This cover closes the palm side of a robot hand just below its four fingers. Measure heights from the parting line with the palm shell below, and depths forward from the wrist axis.

At that line the palm is about 97 mm wide and its face 27 mm forward; the cover carries that surface on upward. Behind, it meets the back shell 16.5 mm forward. The frame offers two posts with M2 threads, faces 22.8 mm forward: one 21.5 mm to the right and 9.5 mm up, one 21.5 mm to the left and 13 mm up.

The knuckle axes are 40, 44, 40 and 35 mm up, at 21.5 mm pitch. Their yokes swing 10° to either side and reach 18.6 mm forward; the finger mounts, 14 to 26 mm below each axis, reach 21.7 mm, and a screw head on each, 20 to 26 mm below the axis, 22.3 mm. A finger folds forward by 86°, and its underside then passes 8.9 mm below its axis. A rubber palm pad is bonded over the lower part afterwards and hides what lies under it. The cover sees only handling loads and what a grip presses on the pad. 500 a year.

The cover has to look like part of the palm, hide the yokes and stay clear of folding fingers. It carries no finger, only what a grip presses on the pad, so a 1.5 mm wall of 6061 is enough. I mill it from solid and anodise it, since a die for 500 a year would not pay.

The upper rim rises to a crest in front of each finger, 10 mm below that knuckle's axis. A folded finger passes about 1 mm above it. Between the fingers the rim dips. So the cover hides only the lower part of each yoke, with its swing pivot; the rest stands above the rim and stays in view, as the folding finger needs that room.

Two conical bosses reach in to the frame's posts, 6 mm across where they touch, and take countersunk M2 screws. Both heads lie under the palm pad, which sits in a recess 0.3 mm deep. The edges stop 0.1 mm short of the parting lines, which leaves an even 0.2 mm seam to the neighbouring shells.

The part in FreeCAD (millimetres):

```python
"""Knuckle cover. x runs to the right as seen from the palm side, y to the back from the wrist axis (forward is -y),
and z up from 176 mm below the parting line with the palm shell."""

import math
import FreeCAD as App
import Part
from FreeCAD import Vector

PALM_ROWS = [(79, -37.2, 37.2, -38, 38, -4, 1.95, 2.05), (85, -37.4, 37.4, -38, 37.5, -4.5, 1.95, 2.05), (91, -39.5, 39, -37.5, 35.5, -7, 2.2, 2.2),
             (98, -44, 42.5, -37, 33, -11, 2.6, 2.5), (107, -48, 46.5, -36, 31.5, -14.5, 2.8, 2.8), (120, -49.5, 49, -34, 31, -16, 2.9, 3),
             (140, -49.75, 49.75, -31.5, 30.5, -16.5, 2.9, 3.2), (160, -49.5, 49.5, -29, 29, -16.5, 2.9, 3.5), (180, -48, 48, -27, 25.5, -16.5, 3, 3.8),
             (193, -46.8, 46.8, -26, 22.5, -16.5, 3.3, 4.6), (199, -46.2, 46.2, -25.3, 21, -16.5, 3.5, 5), (203, -45.8, 45.8, -23.8, 19.6, -16.5, 3.6, 5.2),
             (206, -45.5, 45.5, -21.6, 18.2, -16.5, 3.6, 5.3), (209, -45.2, 45.2, -20.8, 17.2, -16.5, 3.6, 5.4), (219, -45, 45, -20.6, 16.7, -16.5, 3.6, 5.4)]
SHELL_WALL, SEAM, COVER_SEAM_Z, RIM_Z = 1.5, 0.2, 176, 206
RIM = [(-52, 202), (-43, 202), (-32.25, 206), (-21.5, 202.5), (-10.75, 210), (0, 202.5), (10.75, 206), (21.5, 198), (32.25, 201), (43, 197), (52, 197)]  # x, z of the scallops
PALM_PAD = [(-37, 186, 10), (-37, 148, 10), (9, 141, 20), (13, 103, 11), (35, 103, 11), (41, 140, 60), (39, 187, 12), (-10, 199, 40)]  # x, z, corner
PAD_SUNK = 0.3
PALM_SCREWS = [(21.5, 185.5, -25.5), (-21.5, 189, -25.3)]  # x, z, y of the head, under the pad
FRAME_POSTS = -22.8


def outline(corners, y):
    """A face at y through corners (x, z, corner radius)."""
    spots = [Vector(x, y, z) for x, z, _ in corners]
    arcs = []
    for k, p in enumerate(spots):
        radius = corners[k][2]
        a = (spots[k - 1] - p).normalize()
        b = (spots[(k + 1) % len(spots)] - p).normalize()
        half = a.getAngle(b) / 2
        reach = radius / math.tan(half)
        crown = p + (a + b).normalize() * (radius * (1 / math.sin(half) - 1))
        arcs.append((p + a * reach, crown, p + b * reach))
    edges = []
    for k, arc in enumerate(arcs):
        edges.append(Part.Arc(*arc).toShape())
        edges.append(Part.LineSegment(arc[2], arcs[(k + 1) % len(arcs)][0]).toShape())
    return Part.Face(Part.Wire(edges))


def countersunk(at, d, depth, above=2):
    """The seat of an ISO 10642 screw whose head ends at a point and looks forward."""
    head, cutter, clear = 1.12 * d, 1.25 * d, d / 2 + 0.1
    section = [(0, above), (cutter, above), (cutter, cutter - head), (clear, clear - head), (clear, -depth), (0, -depth), (0, above)]
    face = Part.Face(Part.makePolygon([at + Vector(r, -h, 0) for r, h in section]))
    return face.revolve(at, Vector(0, -1, 0), 360)


def running(lengths):
    """The running total of lengths, from 0."""
    run = [0]
    for length in lengths:
        run.append(run[-1] + length)
    return run


def span(run, s):
    """The index of the span of a running total that holds s."""
    return sum(r <= s for r in run) - 1


def even(rows, count):
    """Rows at even steps, on curves that pass through the given ones and never overshoot them."""
    steps = [math.hypot(b[0] - a[0], max(abs(v - u) for u, v in zip(a[1:5], b[1:5]))) for a, b in zip(rows, rows[1:])]
    rates = [[(v - u) / h for u, v in zip(a, b)] for a, b, h in zip(rows, rows[1:], steps)]
    slopes = [rates[0], *([2 * p * q / (p + q) if p * q > 0 else 0 for p, q in zip(a, b)] for a, b in zip(rates, rates[1:])), rates[-1]]
    run, out = running(steps), []
    for i in range(count):
        s = i * run[-1] / (count - 1)
        k = min(span(run, s), len(steps) - 1)
        t, h = (s - run[k]) / steps[k], steps[k]
        out.append([(1 + 2 * t) * (1 - t) ** 2 * a + t * (1 - t) ** 2 * h * p + t * t * (3 - 2 * t) * b + t * t * (t - 1) * h * q
                    for a, b, p, q in zip(rows[k], rows[k + 1], slopes[k], slopes[k + 1])])
    return out


def quarter(a, b, fullness, count, least):
    """Points on a quarter of a full ellipse from (a, 0) to (0, b), closer together where it bends; its radius is nowhere under least."""
    fine = []
    for k in range(201):
        t = math.pi / 4 * (1 - math.cos(k * math.pi / 200))
        u, v = abs(math.cos(t)) ** (2 / fullness), math.sin(t) ** (2 / fullness)
        normal = complex(u ** (fullness - 1) / (a - least), v ** (fullness - 1) / (b - least))
        fine.append(complex((a - least) * u, (b - least) * v) + least * normal / abs(normal))
    chords = [q - p for p, q in zip(fine, fine[1:])]
    bends = [c / before for before, c in zip([1j] + chords, chords)]
    run = running(abs(c) + a / 12 * abs(math.atan2(bend.imag, bend.real)) for c, bend in zip(chords, bends))
    points = []
    for k in range(count):
        s = run[-1] * k / count
        i = span(run, s)
        points.append(fine[i] + chords[i] * (s - run[i]) / (run[i + 1] - run[i]))
    return points + fine[-1:]


def skin(rows, grown, rings, points, least, past, lift):
    """A smooth solid along z through rows (z, left, right, front, back, widest y, fullness of front and back), grown along its normals.
    past: how far its ends run on, for the room inside an open shell."""
    grid = []
    for z, left, right, front, back, widest, full_front, full_back in even(rows, rings):
        half, centre = (right - left) / 2, complex((right + left) / 2, widest)
        side = [p.conjugate() for p in quarter(half, widest - front, full_front, points, least)][:0:-1] + quarter(half, back - widest, full_back, points, least)
        ring = [centre + p for p in side + [-p.conjugate() for p in side[-2:0:-1]]]
        grid.append([Vector(p.real, p.imag, z + lift(p.real, z)) for p in ring[2 * points:] + ring[:2 * points]])
    wires = []
    for i, ring in enumerate(grid):
        rises = [b - a for a, b in zip(grid[max(i - 1, 0)], grid[min(i + 1, rings - 1)])]
        moved = [p + (ring[(k + 1) % len(ring)] - ring[k - 1]).cross(rises[k]).normalize() * grown for k, p in enumerate(ring)]
        if i in (0, rings - 1):
            end = moved[0].z + (past if i else -past)
            moved = [Vector(p.x, p.y, end) for p in moved]
        curve = Part.BSplineCurve()
        curve.interpolate(Points=moved, PeriodicFlag=True, Parameters=[float(k) for k in range(len(moved) + 1)])
        wires.append(Part.Wire([curve.toShape()]))
    return Part.makeLoft(wires, True, False, False, 8)


def eased(t):
    return (1 - math.cos(math.pi * min(max(t, 0), 1))) / 2


def rim_height(x):
    (x0, z0), (x1, z1) = next(pair for pair in zip(RIM, RIM[1:]) if x <= pair[1][0])
    return z0 + (z1 - z0) * eased((x - x0) / (x1 - x0))


def palm_skin(grown=0.0):
    """The top rows rise and fall with the rim, which raises a knuckle before each finger."""
    return skin(PALM_ROWS, grown, 44, 16, 3, -grown, lambda x, z: (rim_height(x) - RIM_Z) * eased((z - 178) / 22) * eased((PALM_ROWS[-1][0] - z) / 11))


def beside_curve(line, far):
    """A face between a smooth line and two far corners."""
    curve = Part.BSplineCurve()
    curve.interpolate(line)
    corners = [line[-1], *far, line[0]]
    return Part.Face(Part.Wire([curve.toShape(), *(Part.LineSegment(p, q).toShape() for p, q in zip(corners, corners[1:]))]))


def before_seam():
    """All before the seam of the shells."""
    line = [Vector(-60, row[5] - SEAM / 2, row[0]) for row in even(PALM_ROWS, 24)]
    line = [line[0] - Vector(0, 0, 6), *line, line[-1] + Vector(0, 0, 6)]
    face = beside_curve(line, [Vector(-60, -60, line[-1].z), Vector(-60, -60, line[0].z)])
    return face.extrude(Vector(120, 0, 0))


def above_rim():
    line = [Vector(x, -60, rim_height(x)) for x in range(RIM[0][0], RIM[-1][0] + 1, 2)]
    face = beside_curve(line, [Vector(line[-1].x, -60, 230), Vector(line[0].x, -60, 230)])
    return face.extrude(Vector(0, 120, 0))


room = palm_skin(-SHELL_WALL)
for x, z, _ in PALM_SCREWS:
    room = room.cut(Part.makeCone(3, 12, 20, Vector(x, FRAME_POSTS, z), Vector(0, -1, 0)))

recess = outline(PALM_PAD, -45).extrude(Vector(0, 27, 0))
recess = recess.cut(palm_skin(-PAD_SUNK))

cover = palm_skin().cut(room)
cover = cover.common(before_seam())
cover = cover.cut(above_rim())
cover = cover.cut(recess)
for x, z, y in PALM_SCREWS:
    cover = cover.cut(countersunk(Vector(x, y, z), 2, 10, 4))
cover = cover.common(Part.makeBox(120, 120, 60, Vector(-60, -60, COVER_SEAM_Z + SEAM / 2)))

result = cover.removeSplitter()
Part.show(result)
```
